This plate joins a lift's runway to its cross beam, and the same part must serve both ends. Measure x from the lift's middle and y from the runway's centreline.

The beam's flat top runs from x = 2,425 to 2,515; M12 bolts hold the plate at (2,490, ±146). The runway's skin ends at 2,424; its outer wall has its inside face at y = -250, with an 8 mm bend radius. The corner load is 21 kN.

Upright 40 mm pins pass at (2,346, 0) and (2,170, 0). They push toward the lift's middle with up to 66 and 42 kN.

At the front, a 520 mm wide tyre stop needs M12 through-bolts at (2,535, ±188) and M10 screws at (2,446, ±100), over the beam. At the rear, two hinge tubes, 35 mm in diameter, are welded on at x = 2,588, from y = 100 to 230 on each side; ramp ribs pass close beside them. 600 a year.

Everything at the runway's end meets in one flat piece, so I cut it from 10 mm S355 by laser. The M10 holes are tapped, because no nut fits over the beam.

Inside the runway it is 484 mm wide and so misses the bend. Beyond the skin it widens to 520 mm for the tyre stop. With the beam's reaction at x = 2,470, 46 mm from the skin's end, the plate bends with 20,900 x 46 / 8,067 = 119 MPa.

The pin holes are 40.4 mm. The harder-pushed pin bears with 66,000 / (40 x 10) = 165 MPa. The other hole keeps 30 mm of metal on its loaded side, so 42 kN shears it with 70 MPa.

Two 18 mm tongues reach out to the hinge tubes. Each is only as wide as its tube, from y = 100 to 230, so the ramp's ribs can swing past.

CAD program (CadQuery, mm):

```python
"""Near end plate."""

import cadquery as cq

POST_X = 2470
BEND_R = {4: 4, 5: 8, 6: 8}  # inside radius for each thickness
ROPE_A = -24
SHEAVE_R = 100
SHEAVE_PIN_D = 40
PIN_PLAY = 0.4
RUN_L = 2424
RUN_W = 510
RUN_T = 5
END_T, END_IN, END_OUT, END_W, END_TONGUE = 10, 2120, 2570, 520, (100, 230, 2588)
BOLT_X, BOLT_Y, STOP_BOLT = 2490, 146, (2535, 188)
STACK_X = POST_X + ROPE_A - SHEAVE_R
TAIL_BOLT = (2446, 100)
CYL_PIN_X = -2170
BOTH = (-1, 1)


def make_far_end_plate():
    """Lies on the beam. Its tongues carry the ramp's knuckles or the tyre stop."""
    inside, (near, far, tip) = RUN_W / 2 - RUN_T - BEND_R[RUN_T], END_TONGUE
    half = [(END_IN, inside), (RUN_L, inside), (RUN_L, END_W / 2), (END_OUT, END_W / 2), (END_OUT, far), (tip, far), (tip, near), (END_OUT, near)]
    return (
        cq.Workplane("XY")
        .polyline([(x, -y) for x, y in half] + half[::-1])
        .close()
        .extrude(END_T)
        .faces(">Z")
        .workplane()
        .pushPoints([(STOP_BOLT[0], s * STOP_BOLT[1]) for s in BOTH])
        .hole(13.5)
        .pushPoints([(TAIL_BOLT[0], s * TAIL_BOLT[1]) for s in BOTH])
        .hole(10)
    )


result = (
    make_far_end_plate()
    .faces(">Z")
    .workplane()
    .pushPoints([(STACK_X, 0), (-CYL_PIN_X, 0)])
    .hole(SHEAVE_PIN_D + PIN_PLAY)
    .pushPoints([(BOLT_X, s * BOLT_Y) for s in BOTH])
    .hole(13.5)
)
```
